- Takes the two M5 screws of a cable clamp, which presses a conductor of 1.5 to 70 mm² onto a flat copper bar. The part lies under the bar.
- Datum: centre of the face that touches the bar.
- Screws at x ±8.75 mm, tightened to 2 N·m each. They reach up to 19.3 mm below the datum.
- With the clamp fully open, only the last 4 mm of each screw is still engaged, and it must not fall out.
- In most places the part lies in a plastic nest, 12.9 mm wide in y and 30.9 mm long in x, which stops it turning. In some it hangs on its screws alone.
- A narrow support under its middle, at x 0, can be set to any height.
- Indoor air, some damp.
- 200,000 a year.

At 2 N·m an M5 screw pulls with about 2 / (0.2 x 0.005) = 2,000 N, so the thread needs steel and length. A plate 5 mm thick would give the length, but it is slow to pierce and heavy. I stamp 3 mm C45 and draw a collar 2 mm long round each hole. That gives 5 mm of thread, one screw diameter, and covers the 4 mm still engaged when the clamp is open.

The collars are 6 mm across and point away from the bar, so the top stays flat. They stand at x ±8.75 and leave the middle free for the support. Their steel comes out of the holes: a 4.2 mm tapping hole through 3 mm sheet gives 42 mm³, and a collar 8 mm across would take 73 mm³. At 6 mm across it takes 29 mm³, which leaves enough for a 2.3 mm pilot hole, and 0.5 mm of wall stands outside the thread.

The plate is 29.8 x 12.5 mm with 2.5 mm corners. It drops into the nest with 0.2 mm play on each long side, and the nest takes the turning force while the first screw is started. The conductor pushes back midway between the screws, so the plate bends: 2,000 x 8.75 = 17,500 N·mm on 12.5 x 3² / 6 = 18.75 mm³ makes 933 MPa if the copper bar gives no help. Soft C45 yields near 370 MPa and would stay bent. So after tapping the plate is hardened and tempered to 32 HRC, where it yields near 750 MPa and gives way only at about 1.5 x 18.75 x 750 = 21,100 N·mm; the bar takes part of the load as well. Then it is zinc plated against damp.

CAD program (build123d, mm):

```python
"""Nut plate. z = 0 is its underside, where the collars begin; the datum face, which touches the bar, is at z = 3."""

from build123d import *

DRAFT = 0.6
CLAMP_PITCH = 17.5
NUT_L, NUT_W, NUT_T, NUT_R, NUT_COLLAR = 29.8, 12.5, 3, 2.5, 2  # long enough for the collars
CUT = Mode.SUBTRACT
FLAT = [Plane.XY]


def grow(outline, start, end, draft=DRAFT, mode=Mode.ADD, on=FLAT):
    """Extrudes a sketch from start to end on each plane, narrowing by the draft."""
    solid = extrude(outline, abs(end - start), dir=(0, 0, 1), taper=draft, mode=Mode.PRIVATE)
    solid = solid if end > start else solid.mirror(Plane.XY)
    add([plane.offset(start) * solid for plane in on], mode=mode)


def pad(width, y, start, end, x=(0,), r=0, **how):
    """A rectangle at each x, from y[0] to y[1] or y long about the middle."""
    y0, y1 = y if isinstance(y, tuple) else (-y / 2, y / 2)
    with BuildSketch(mode=Mode.PRIVATE) as plan:
        with Locations([(u, (y0 + y1) / 2) for u in x]):
            RectangleRounded(width, y1 - y0, r) if r else Rectangle(width, y1 - y0)
    grow(plan.sketch, start, end, **how)


def boss(d, start, end, at=((0, 0),), **how):
    with BuildSketch(mode=Mode.PRIVATE) as plan:
        with Locations(*at):
            Circle(d / 2)
    grow(plan.sketch, start, end, **how)


CLAMP_SCREWS = [(s * CLAMP_PITCH / 2, 0) for s in (-1, 1)]

with BuildPart() as nut:
    pad(NUT_L, NUT_W, 0, NUT_T, r=NUT_R, draft=0)
    boss(6, 0, -NUT_COLLAR, CLAMP_SCREWS, draft=0)  # no wider: the steel comes out of the tapping hole
    boss(5, NUT_T, -NUT_COLLAR, CLAMP_SCREWS, draft=0, mode=CUT)  # M5

result = nut.part
```
